In a vehicle's battery, two rows of eight cells lie side by side with a 10 mm gap, and this part presses on one end of both rows through foam pads 140 x 116 mm centred at x ±79, z 67, while the cells swell with age. With z from the underside of the case and x from its middle, two M6 tie rods come through the gap at z 32 and 102 and must be anchored here. The case's sides stand 309 mm apart and offer M4 screws at z 22, 67 and 112. The outer face also carries the battery manager, on M5 screws at x 137 and −13, z 62, and the main fuse, at x −50.5, z 68 and 120. The case is closed and dry but gets shaken; 200 a year.

The part has to be a clamp and a mounting board at once, so I make it a plain, thick plate: 308.5 x 124 mm, which covers both foam pads and all but reaches the case on either side. At the case's full 309 mm it would have no play to go in, so I leave 0.25 mm at each edge; the side screws then draw the case's sides against it. The rods hold it at the middle and the side screws at its edges, so each row of cells presses on a span of only about 155 mm.

The thickness of 8 mm comes from the edges. An M4 thread drilled into them leaves 2 mm of metal on each side. It also gives the rods and the M5 screws enough thread, so that no nuts are needed behind the plate, where the cells are.

The outline is laser-cut from 5052. The two M6 and four M5 holes are drilled and tapped through, and the six M4 holes are tapped 12 mm deep into the edges. There the middle one ends just short of the manager's screw at x 137.

CAD program (FreeCAD, mm):

```python
"""Unit plate, drawn flat: x runs from the case's middle, y is the height above the case's underside, and z runs through the thickness, from the cells outward."""

import FreeCAD as App
import Part
from FreeCAD import Vector

SIDES = (1, -1)
PITCH = {3: 0.5, 4: 0.7, 5: 0.8, 6: 1, 8: 1.25, 10: 1.5, 12: 1.75}  # ISO 261, coarse
CORE = {3: 2.5, 4: 3.3, 5: 4.2, 6: 5, 8: 6.8, 10: 8.5, 12: 10.2}  # tap drills
HULL_T = 3
BELLY_Z = 240
FLOOR_Z = BELLY_Z + HULL_T
MAIN_Z = 337
CELL_W = 148
POLE_PITCH = 108
LINER_T = 1
ROW_GAP = 10
ROW_Y = (CELL_W + ROW_GAP) / 2
TRAY_Y = ROW_Y + CELL_W / 2 + LINER_T + 0.5
PLATE_T = 8
PLATE_PLAY = 0.25  # at each edge, so that the plate goes into the case
PLATE_EDGE = TRAY_Y - PLATE_PLAY
PLATE_Z = 5
PLATE_H = 124
PLATE_TAP = 12
PLATE_SCREW_ZS = (22, 67, 112)
ROD_ZS = (32, 102)
STUD_Z = MAIN_Z - FLOOR_Z
BMS_AT = (62, 62)
BMS_EAR = 75
UNIT_STUDS = (ROW_Y - POLE_PITCH / 2, 76)
MAIN_FUSE_AT = (-sum(UNIT_STUDS) / 2, STUD_Z)
MAIN_FUSE_EAR = 26
PACK_SCREWS = [(BMS_AT[0] + s * BMS_EAR, BMS_AT[1]) for s in SIDES] + [(MAIN_FUSE_AT[0], STUD_Z + s * MAIN_FUSE_EAR) for s in SIDES]
PLATE_EDGE_HOLES = [(Vector(s * PLATE_EDGE, z, PLATE_T / 2), Vector(-s, 0, 0)) for s in SIDES for z in PLATE_SCREW_ZS]
rod_hole = 6
screws = PACK_SCREWS

plate = Part.makeBox(2 * PLATE_EDGE, PLATE_H, PLATE_T, Vector(-PLATE_EDGE, PLATE_Z, 0))
plate = plate.makeFillet(3, [e for e in plate.Edges if e.BoundBox.ZLength > PLATE_T / 2])

holes = []
for (x, y), d in [((0, z), rod_hole) for z in ROD_ZS] + [(place, 5) for place in screws]:
    holes.append(Part.makeCylinder(d / 2, PLATE_T + 2, Vector(x, y, -1)))
for place, inward in PLATE_EDGE_HOLES:
    holes.append(Part.makeCylinder(4 / 2, PLATE_TAP, place, inward))
    holes.append(Part.makeCylinder(CORE[4] / 2, PLATE_TAP + 1.5 * PITCH[4], place, inward))
for hole in holes:
    plate = plate.cut(hole)

result = plate
Part.show(result)
```
